One shaft tilts both camera pods of a patrol robot's head, one on each side of a gear housing. Measured along it from the housing's middle, right positive, two ball bearings with 20 mm bores lie at 48 to 55 mm on each side. A worm wheel with a 20 mm bore takes up 15.5 to 48 mm, together with its encoder ring, and has an M5 screw at 40. The pods' hubs, also bored 20, reach from 55 to 72 on each side, with M4 set screws at 63.5. The shaft must go in from the left after bearings and wheel are in place. A 3 mm lead for each camera enters it inside the housing and leaves at its end. It passes up to 6 N m, and each pod, with its middle at 115 mm, weighs up to 1.5 kg under 4 g shocks. The shaft may not reach beyond 80 mm. We build 60 a year.

Everything on the shaft has a 20 mm bore and the shaft is pushed through it all, so it is one plain diameter without shoulders. I turn it from stainless 303, which cuts well and won't rust in the bearings. It measures 19.99 mm, a sliding fit, and is 150 mm long, so it ends 3 mm outside each hub.

A 13 mm bore carries the leads. They enter by a milled window, 28 x 9 mm, from -28 to 0, clear of the wheel. Three flats, 8 mm long and 0.7 deep, take the screws at -63.5, 40 and 63.5, so that no screw's burr jams a hub.

A pod's middle lies 115 - 51.5 = 63.5 mm outside its bearing's, so it gives 1.5 x 9.81 x 4 x 0.0635 = 3.7 N m of bending, or 6 MPa. The window is weaker in torsion. Counted as an open section with a 3.5 mm wall, it sees about 34 MPa at 6 N m, which is far below yield.

The model, in FreeCAD:

```python
"""Tilt shaft."""

import FreeCAD as App
import Part
from FreeCAD import Vector

LEAD_IN = 0.5
HEAD_BEARING = (20, 23.8, 32, 7)
SHAFT_BORE = 13
FLAT = 9.3
GEAR_W = 10
GEAR_HUB = (30, 16)
TILT_GEAR_Y = 27
TILT_SHAFT_HALF = 75


def rod(d, length):
    cylinder = Part.makeCylinder(d / 2, length)
    rims = [e for e in cylinder.Edges if isinstance(e.Curve, Part.Circle)]
    return cylinder.makeChamfer(LEAD_IN, rims)


SEAT_20 = HEAD_BEARING[0] / 2 - 0.005  # g6: the 20 mm shafts slide into their bearings
GEAR_SCREW_Z = -GEAR_W / 2 - GEAR_HUB[1] / 2
FLAT_L = 8


def flat(z):
    """A flat for a set screw, toward -y."""
    return Part.makeBox(20, 5, FLAT_L, Vector(-10, -FLAT - 5, z - FLAT_L / 2))


POD_SCREW_Y = 63.5
TILT_FLATS = (-POD_SCREW_Y, TILT_GEAR_Y - GEAR_SCREW_Z, POD_SCREW_Y)
SHAFT_WINDOW = (-14, 28, 9)  # where the camera cables enter: middle, length, width


def shaft_window():
    middle, length, width = SHAFT_WINDOW
    r = width / 2
    low = middle - length / 2
    high = middle + length / 2
    a = Vector(0, r, low + r)
    b = Vector(0, r, high - r)
    c = Vector(0, -r, high - r)
    d = Vector(0, -r, low + r)
    return Part.Face(Part.Wire([
        Part.LineSegment(a, b).toShape(),
        Part.Arc(b, Vector(0, 0, high), c).toShape(),
        Part.LineSegment(c, d).toShape(),
        Part.Arc(d, Vector(0, 0, low), a).toShape(),
    ]))


def make_tilt_shaft():
    shaft = rod(2 * SEAT_20, 2 * TILT_SHAFT_HALF)
    shaft = shaft.cut(Part.makeCylinder(SHAFT_BORE / 2, 2 * TILT_SHAFT_HALF))
    shaft = shaft.translated(Vector(0, 0, -TILT_SHAFT_HALF))
    for z in TILT_FLATS:
        shaft = shaft.cut(flat(z))
    return shaft.cut(shaft_window().extrude(Vector(HEAD_BEARING[0], 0, 0)))


result = make_tilt_shaft()
Part.show(result)
```
